- Fills the groove of a metering disc with metal powder and strikes it level, in dry argon at up to 4 bar.
- Datum: the disc's top face. The groove is 6 mm wide and 1 mm deep, on a 50 mm mean radius. The disc turns at up to 10 rpm, anticlockwise seen from above.
- Powder falls through a fixed nipple over the groove. Its spigot is Ø9.95 mm and its tip ends 9 mm above the disc.
- A spring round the spigot, Ø14 mm outside, presses down with 7 N. Its upper seat is 24 mm above the disc, and its fitted length is 8 mm.
- A fixed guide pin of Ø4 mm stands 20 mm from the spigot, along the groove's tangent, on the side toward which the groove runs. Its Ø7 mm head lies 3 to 6 mm above the disc.
- The part must follow the disc as it wears, and stay captive when the disc is removed.
- 40 a year.

Something must rub on the disc all day without scoring it or needing oil, so the shoe is acetal, milled from bar. Pressed with 7 N on about 250 mm² beside the groove, it sees only 0.03 MPa.

The body is Ø22 mm and 16 mm high, which leaves the spring its 8 mm. A 10 mm bore, 10 mm deep, slides on the spigot, whose tip ends 3 mm above the bore's floor. From there a 5.5 mm hole drops the powder within the 6 mm groove, and the flat underside strikes it level.

Behind the hole a curved nose dams the groove. It is 5.8 mm wide and 0.9 mm deep, so it has 0.1 mm of play at the sides and the floor.

A lug with a 4.2 mm hole rides on the guide pin and keeps the nose in line. It is 8 mm thick and starts 8 mm above the disc, 2 mm clear of the pin's head. The shoe can sink that far, and then hangs.

The part in build123d (millimetres):

```python
"""Spreader shoe."""

import math
from functools import cache, wraps
from build123d import *

LEAD_IN = 0.8
TRACK_R = 50
GROOVE_W = 6
GROOVE_DEPTH = 1
SPIGOT_D = 10
SHOE_D = 22
SHOE_H = 16
SHOE_BORE_L = 10
SHOE_LUG_T = 8
SHOE_SCREW_X = 20
WAY = {"+X": Vector(1, 0, 0), "-X": Vector(-1, 0, 0), "+Y": Vector(0, 1, 0), "-Y": Vector(0, -1, 0), "+Z": Vector(0, 0, 1), "-Z": Vector(0, 0, -1)}
CENTRE = [(0, 0)]


def across(axis, at):
    return {"X": Plane.YZ.offset(at), "Y": Plane.XZ.offset(-at), "Z": Plane.XY.offset(at)}[axis]


def rect(u0, u1, v0, v1, r=0):
    return boxes(abs(u1 - u0), abs(v1 - v0), [((u0 + u1) / 2, (v0 + v1) / 2)], r)


def boxes(w, h, at=CENTRE, r=0, turn=0):
    with BuildSketch() as s:
        with Locations(*at):
            RectangleRounded(w, h, r, rotation=turn) if r else Rectangle(w, h, rotation=turn)
    return s.sketch


def discs(d, at=CENTRE):
    with BuildSketch() as s:
        with Locations(*at):
            Circle(d / 2)
    return s.sketch


def wrap(*circles):
    """A band drawn anticlockwise round circles (u, v, radius); it passes one of negative radius on its outer side."""
    runs = []
    for (u0, v0, r0), (u1, v1, r1) in zip(circles, [*circles[1:], circles[0]]):
        runs.append(math.atan2(v1 - v0, u1 - u0) - math.acos((r0 - r1) / math.hypot(u1 - u0, v1 - v0)))
    at = lambda c, a: (c[0] + c[2] * math.cos(a), c[1] + c[2] * math.sin(a))
    with BuildSketch() as s:
        with BuildLine():
            for k, c in enumerate(circles):
                way = math.copysign(1, c[2])
                sweep_angle = way * (way * (runs[k] - runs[k - 1]) % math.tau)
                ThreePointArc(at(c, runs[k - 1]), at(c, runs[k - 1] + sweep_angle / 2), at(c, runs[k]))
                Line(at(c, runs[k]), at(circles[(k + 1) % len(circles)], runs[k]))
        make_face()
    return s.sketch


def pad(axis, a, b, sketch, mode=Mode.ADD):
    extrude(across(axis, min(a, b)) * sketch, amount=abs(b - a), dir=WAY["+" + axis], mode=mode)


def pocket(axis, a, b, sketch):
    pad(axis, a, b, sketch, Mode.SUBTRACT)


def cone(axis, a, da, b, db, at=CENTRE, mode=Mode.ADD):
    way = WAY["+" + axis] * (1 if b > a else -1)
    add([Solid.make_cone(da / 2, db / 2, abs(b - a), Plane(across(axis, a).from_local_coords(p), z_dir=way)) for p in at], mode=mode)


def drill(axis, a, b, d, at=CENTRE):
    pocket(axis, a, b, discs(d, at))


def seat(axis, face, floor, d, at=CENTRE):
    """An H7 bore for a pilot or bearing, with its lead-in."""
    drill(axis, face, floor, d, at)
    cone(axis, face, d + 2 * LEAD_IN, face + math.copysign(LEAD_IN, floor - face), d, at, Mode.SUBTRACT)


PIECES = {}


def listed(name, part, **facts):
    PIECES[name], part.label = facts, name
    return part


def piece(**facts):
    """Enters what a make_ function builds in the list of pieces, under the function's name."""
    def enter(make):
        folder = make.__name__[5:]
        own = facts if "bought" in facts else {"folder": folder, **facts}
        return cache(wraps(make)(lambda: listed(folder.replace("_", " ").capitalize(), make(), **own)))
    return enter


def shoe(disc_y):
    """A shoe that rides on the disc, whose axis lies at disc_y; its nose dams the groove on -x. Without the disc it hangs by its lug on the guide pin's head; the pin also keeps the nose in line with the groove."""
    track = discs(2 * TRACK_R + GROOVE_W - 0.2, [(0, disc_y)]) - discs(2 * TRACK_R - GROOVE_W + 0.2, [(0, disc_y)])
    pad("Z", 0, SHOE_H, discs(SHOE_D))
    pad("Z", 0.1 - GROOVE_DEPTH, 0, track & rect(-10, -4, -5, 5))
    pad("Z", SHOE_H - SHOE_LUG_T, SHOE_H, wrap((0, 0, SHOE_D / 2), (SHOE_SCREW_X, 0, 5)))
    drill("Z", 0, SHOE_H, 4.2, [(SHOE_SCREW_X, 0)])
    seat("Z", SHOE_H, SHOE_H - SHOE_BORE_L, SPIGOT_D)
    drill("Z", 0, SHOE_H, GROOVE_W - 0.5)


@piece(material="acetal (POM)", finish="white plastic")
def make_spreader_shoe():  # fills the groove and strikes it level
    with BuildPart() as p:
        shoe(TRACK_R)
    return p.part


result = make_spreader_shoe()
```
